A diamond disc of 3 m diameter and only 9.5 mm thickness is clamped between two equal plates on its shaft. Design that plate; with two per saw we need 12 a year.

The shaft is 99.96 mm. Six M16 bolts of class 10.9 on a 200 mm circle pass through plate, disc and plate into a hub. They are 120 mm long, with 3.4 mm of lock washers under the heads, and need at least 24 mm in the hub's threads.

The disc's supplier wants it gripped out to 500 mm diameter, and a fender beside it, which must meet the stone first, reaches 260 mm from the axis. Peak torque is 4,850 N m. The disc must run flat, since any tilt grows sixfold from the plate's edge to its rim. Water and grit reach the plates.

The bolts leave (120 − 3.4 − 9.5 − 24) / 2 = 41.5 mm for each plate. I use 39.5 mm, about as stiff as fits.

A flat plate would touch the disc wherever it happens to be high. So the face is relieved by 2 mm between 260 and 400 mm diameter. It then touches on an outer ring up to 500 mm, which is to steady the disc, and on an inner one round the bolts.

With both rings in one plane the outer one would not grip, as the inner one, right under the bolts, would take nearly all their pull. So the face is also ground hollow, falling evenly by 0.1 mm from rim to bore. The rim then bears first, and less than a tenth of the bolts' 600 kN draws the plate flat.

At 100 kN a bolt and 0.12 friction, one face carries 6 × 100 × 0.12 × 0.1 = 7.2 kN m, more than the peak.

The blank is flame-cut from C45 plate, drilled with six 17.5 mm holes, milled for bore and relief, and tapped in its rim. Both faces are then ground, as they set how true the disc runs, the disc's side on a rotary table tilted by 0.1 mm in 200. The bore is 100 mm, with a 1 mm chamfer on the disc's side.

The plate weighs 57 kg, too much to guide onto the shaft by hand. So it has an M12 thread, 25 mm deep, in the middle of its rim for an eyebolt, which comes out again before the saw runs. The eyebolt's 30 mm collar would rock on the round rim, so the thread starts from a flat seat, 32 mm wide and 1 mm deep.

The model, in CadQuery:

```python
"""Disc flange. Relieved on top, so that it touches the disc only at its own rim and round the bolts; and hollow, so that the rim bears first."""

import cadquery as cq

EDGE = 1  # chamfer of the bore
CLEAR = {4: 4.5, 6: 6.6, 8: 9, 10: 11, 12: 13.5, 16: 17.5, 20: 22, 24: 25}
SPINDLE_D = 100
FLANGE_T = 39.5
FLANGE_D, FLANGE_PCD, FLANGE_RELIEF = 500, 200, (260, 400, 2)
FLANGE_HOLLOW = 0.1  # the top falls so far from rim to bore, until the bolts draw it flat
EYEBOLT_HOLE = [(32, 1), (12, 26), (10.2, 32)]  # diameter, and depth from the rim: seat, M12 thread, tap drill

rim, bore = FLANGE_D / 2, SPINDLE_D / 2

piece = (
    cq.Workplane("XZ")
    .polyline([(bore, -FLANGE_T), (rim, -FLANGE_T), (rim, 0), (bore + EDGE, -FLANGE_HOLLOW), (bore, -FLANGE_HOLLOW - EDGE)])
    .close()
    .revolve(360, (0, 0), (0, 1))
)
piece = piece.cut(
    cq.Workplane("XY")
    .circle(FLANGE_RELIEF[1] / 2)
    .circle(FLANGE_RELIEF[0] / 2)
    .extrude(-FLANGE_RELIEF[2])
)
piece = piece.cut(
    cq.Workplane("XY")
    .polarArray(FLANGE_PCD / 2, 30, 360, 6)
    .circle(CLEAR[16] / 2)
    .extrude(-FLANGE_T)
)
for d, depth in EYEBOLT_HOLE:
    piece = piece.cut(
        cq.Workplane("XZ", origin=(0, FLANGE_D, -FLANGE_T / 2))
        .circle(d / 2)
        .extrude(FLANGE_D - rim + depth)
    )

result = piece
```
